The motors of a pool robot sit in a closed case that must stay dry at 4 m depth, 0.04 MPa outside. Your part seals the case to its cover.

The two meet in upright walls that face each other across a gap of 2.3. The case's wall is the outer one, and the seal can push it out by 0.1 before a lip on the cover backs it. The cover's side has a ledge for the seal, and the room above the ledge is 3.8 high. The case slides down over the seal with an 18° lead-in.

The middle of the gap follows this plan, symmetrical about y = 0, with x from the robot's front axle:

- x = 45.05 at the front, out to y = ±122.45, corner radius 4.95
- back to x = 168.95, radius 4.95
- in to y = ±39.95, hollow corner, radius 12.05
- back to x = 281.95, radius 11.95

Water is chlorinated, 5 to 35 °C. The case may be opened for repair. One per robot, 30,000 a year.

A seal squeezed sideways doesn't depend on how hard the cover is screwed down, so its thickness decides everything. I take a round cord of 3 mm. In the 2.3 mm gap it is squeezed by 0.7/3 = 23%. Where it has pushed the case's wall out to the lip, the gap is 2.4 mm and the squeeze 0.6/3 = 20%, which is still enough for a seal that doesn't move.

It must also have room to spread, since rubber doesn't shrink. The cord's section is 7.1 mm² and the space is 2.3 × 3.8 = 8.7 mm², so it fills 81% and the case can close.

The plan has two hollow corners. A plain ring stretched round the cover would pull straight across them and leave the ledge. So the gasket is moulded to the plan itself, and lies unstretched on the ledge all the way round while the case comes down.

The material is EPDM, which resists chlorinated water and springs back after long squeezing. It is pressed and cured in a flat mould that parts at the middle of the cord.

CAD program (CadQuery, mm):

```python
"""Case gasket."""

import cadquery as cq

BLOCK_PLAN = [(43, 0, 0), (43, 124.5, 7), (171, 124.5, 7), (171, 42, 10), (284, 42, 14), (284, 0, 0)]  # x, y, corner radius
BLOCK_FOOT = 43
GASKET_CORD = 3
GASKET_GAP = 2.3
GLAND_INSET = 0.9
SPIGOT_INSET = 0.9 + GASKET_GAP
GASKET_STEP = 3.2
GASKET_Z = BLOCK_FOOT + GASKET_STEP + GASKET_CORD / 2

# The cord's middle line: the plan moved inward. Corner radii follow.
inset = (GLAND_INSET + SPIGOT_INSET) / 2
x0 = BLOCK_PLAN[1][0] + inset
x1, y1, r1 = (v - inset for v in BLOCK_PLAN[2])
x2, y2, r3 = (v - inset for v in BLOCK_PLAN[4])
r2 = BLOCK_PLAN[3][2] + inset  # hollow corner

# It is moulded to the case's outline, so it lies on the spigot's step unstretched, in the hollow corners too.
path = (
    cq.Workplane("XY", origin=(0, 0, GASKET_Z))
    .moveTo(x0 + r1, y1)
    .lineTo(x1 - r1, y1)
    .tangentArcPoint((r1, -r1))
    .lineTo(x1, y2 + r2)
    .tangentArcPoint((r2, -r2))
    .lineTo(x2 - r3, y2)
    .tangentArcPoint((r3, -r3))
    .lineTo(x2, -y2 + r3)
    .tangentArcPoint((-r3, -r3))
    .lineTo(x1 + r2, -y2)
    .tangentArcPoint((-r2, -r2))
    .lineTo(x1, -y1 + r1)
    .tangentArcPoint((-r1, -r1))
    .lineTo(x0 + r1, -y1)
    .tangentArcPoint((-r1, r1))
    .lineTo(x0, y1 - r1)
    .tangentArcPoint((r1, r1))
    .close()
)
gasket = (
    cq.Workplane("YZ", origin=(x0 + r1, y1, GASKET_Z))
    .circle(GASKET_CORD / 2)
    .sweep(path)
)

result = gasket
```
